One shape should serve as left and right half of a drone's fixed tailplane, so 40 a year for 20 aircraft.

Datum in mm: the elevator's hinge line, and the aircraft's centre plane for distances outboard.

- Spar: a tube 8 across, 42 ahead of the hinge, reaching 300 outboard. The half is glued on it.
- Fuselage side: 38 from centre at 130 ahead of the hinge, narrowing to about 24 at the hinge.
- Elevator: from 27 to 464 outboard, moving 15° each way. Its round nose has a radius of 6.3 at the inner end and 3.1 at the outer. Its trailing edge lies 78.5 behind the hinge at the inner end and 34 at the outer.
- The elevator's outer end turns on a 2 mm pin, 30 long, held by this part.
- Air load: 50 N, spread over the half.
- Low mass matters, as it sits far behind the balance point.

For one shape to fit both sides, the section must be symmetric; turned over, the right half is the left. It is 8 % thick, which gives 16 mm at the root and room for the spar.

The half is a hollow shell with walls of about 1.4 mm, sintered in PA12. Only its nose, for 5 to 10 mm, its tip, from 457 mm outboard, and the spar seats are solid. Printing makes skin, spar seats and tip in one piece, and the powder leaves through the open root.

Two blocks hold the spar, one of about 27 mm at the root and one of 30 mm at its outer end. Set that far apart, they carry bending as a pair of forces. Their 8.3 mm bore leaves room for glue. Beyond 300 mm the shell carries the small remaining load alone.

The rear edge is an upright wall 0.7 mm ahead of the elevator's nose, so the gap stays narrow at every angle. Outside 465 mm the tip runs the full chord, shields the elevator's end and holds the hinge pin. The root follows the fuselage with a gap of 0.4 to 0.8 mm at mid-height.

The part in CadQuery (millimetres):

```python
"""Tailplane. One half; turned over it is the other.

X runs aft, with the elevator's hinge line at x = 1780; Y runs outboard to the right from the aircraft's centre plane. The finished half is turned by 45 degrees about X.
"""

import math
import cadquery as cq

GLUE_PLAY = 0.3
HULL = [
    (14, 50, -112, 31, -55, 1.9, 2.8), (24, 62, -124, 39, -55, 1.9, 2.8), (45, 72, -134, 44, -55, 1.9, 2.8),
    (130, 85, -151, 54, -52, 2.0, 2.8), (235, 95, -160, 70, -45, 2.1, 3.0), (410, 104, -160, 94, -35, 2.3, 3.2),
    (560, 108, -160, 105, -25, 2.6, 3.2), (700, 108, -160, 103, -20, 2.6, 3.2), (780, 107, -155, 97, -18, 2.6, 3.0),
    (875, 105, -140, 88, -16, 2.5, 2.7), (1000, 99, -125, 79, -15, 2.4, 2.4), (1180, 86, -108, 70, -15, 2.2, 2.2),
    (1330, 72, -93, 59, -15, 2.1, 2.1), (1500, 54, -77, 48, -12, 2.0, 2.0), (1650, 38, -71, 34, -9, 2.0, 1.8),
    (1790, 23, -69, 18, -8, 2.0, 1.6), (1870, 14, -65, 7, -8, 2.0, 1.6)]
TAILPLANE = [(22, 1654, 1859), (465, 1706, 1814), (482, 1711, 1812), (492, 1730, 1808)]
TAIL_THICK = 0.08
ELEVATOR_X = 1780
TAIL_SPAR = (1738, 8, 600)
SLANT = 45  # the tail halves are drawn as they stand in the printer's chamber
FIXED_WALL = 1.4


def blend(table, x):
    """The row of a table at x, on curves that pass through its rows and never overshoot them."""
    xs = [r[0] for r in table]
    k = min(max(sum(a <= x for a in xs) - 1, 0), len(xs) - 2)
    rate = lambda i: [(b - a) / (xs[i + 1] - xs[i]) for a, b in zip(table[i], table[i + 1])]
    slope = lambda i: [2 * p * q / (p + q) if p * q > 0 else 0 for p, q in zip(rate(max(i - 1, 0)), rate(min(i, len(xs) - 2)))]
    h = xs[k + 1] - xs[k]
    t = (x - xs[k]) / h
    return [(1 + 2 * t) * (1 - t) ** 2 * a + t * (1 - t) ** 2 * h * p + t * t * (3 - 2 * t) * b + t * t * (t - 1) * h * q
            for a, b, p, q in zip(table[k], table[k + 1], slope(k), slope(k + 1))]


def thickness(nose, tail, x):
    """Half the thickness of a symmetric tail section, with a trailing edge of 1 mm."""
    s = max(x - nose, 0) / (tail - nose)
    return 5 * TAIL_THICK * (tail - nose) * (0.2969 * math.sqrt(s) - 0.126 * s - 0.3516 * s ** 2 + 0.2843 * s ** 3 - 0.1036 * s ** 4) + 0.5 * s


def tail_section(y, nose, tail, inset=0, end=None):
    """A tail section in X and Z at y; with a positive inset, the room in it as far as end."""
    start, end = nose + (0.05 * (tail - nose) if inset > 0 else 0), end or tail
    xs = [start + (end - start) * (k / 12) ** 2 for k in range(13)]
    upper, lower = ([(x, way * (thickness(nose, tail, x) - 1.05 * inset)) for x in xs] for way in (1, -1))
    plane = cq.Workplane("XZ", origin=(0, y, 0))
    if not inset:
        return plane.spline(upper[::-1] + lower[1:], parameters=list(range(25))).close().val()
    return (
        plane.spline(upper, parameters=list(range(13)))
        .lineTo(*lower[-1])
        .spline(lower[::-1], parameters=list(range(13)))
        .close()
        .val()
    )


def edges_at(table, at):
    (s0, *a), (s1, *b) = table[:2]
    return [p + (q - p) * (at - s0) / (s1 - s0) for p, q in zip(a, b)]


def elevator_radius(y):
    return thickness(*edges_at(TAILPLANE, y), ELEVATOR_X)


root, cap = TAILPLANE[0][0], TAILPLANE[1][0]
cove = lambda y: ELEVATOR_X - elevator_radius(y) - 0.7
nose, flank_y = TAILPLANE[0][1] - 4, lambda x: blend(HULL, x)[1] + 0.4
spar_x, spar_d, spar_l = TAIL_SPAR

skin = cq.Solid.makeLoft([tail_section(*row) for row in TAILPLANE], True)
room = cq.Solid.makeLoft(
    [tail_section(y, *edges_at(TAILPLANE, y), FIXED_WALL, cove(y) - 1.5) for y in (root - 2, cap - 8)], True)
part = cq.Workplane(obj=skin).cut(cq.Workplane(obj=room))

for y in (root + 4, spar_l / 2 - 30):
    h = thickness(*edges_at(TAILPLANE, y + 30), spar_x + 5.5) - 0.3
    part = part.union(cq.Workplane("XY", origin=(spar_x, y + 15, 0)).box(11, 30, 2 * h))

spar = cq.Workplane("XZ", origin=(spar_x, 0, 0)).circle((spar_d + GLUE_PLAY) / 2).extrude(-(spar_l / 2 + 1))
hinge = cq.Workplane("XZ", origin=(ELEVATOR_X, cap - 1, 0)).circle((2 + GLUE_PLAY) / 2).extrude(-41)
hull_and_elevator = (
    cq.Workplane("XY")
    .polyline([(nose, 0), (nose, flank_y(nose)), (cove(root), flank_y(ELEVATOR_X) + 1.2), (cove(cap), cap), (1900, cap), (1900, 0)])
    .close()
    .extrude(20, both=True)
)
part = part.cut(spar).cut(hinge).cut(hull_and_elevator)

result = part.rotate((0, 0, 0), (1, 0, 0), SLANT)
```
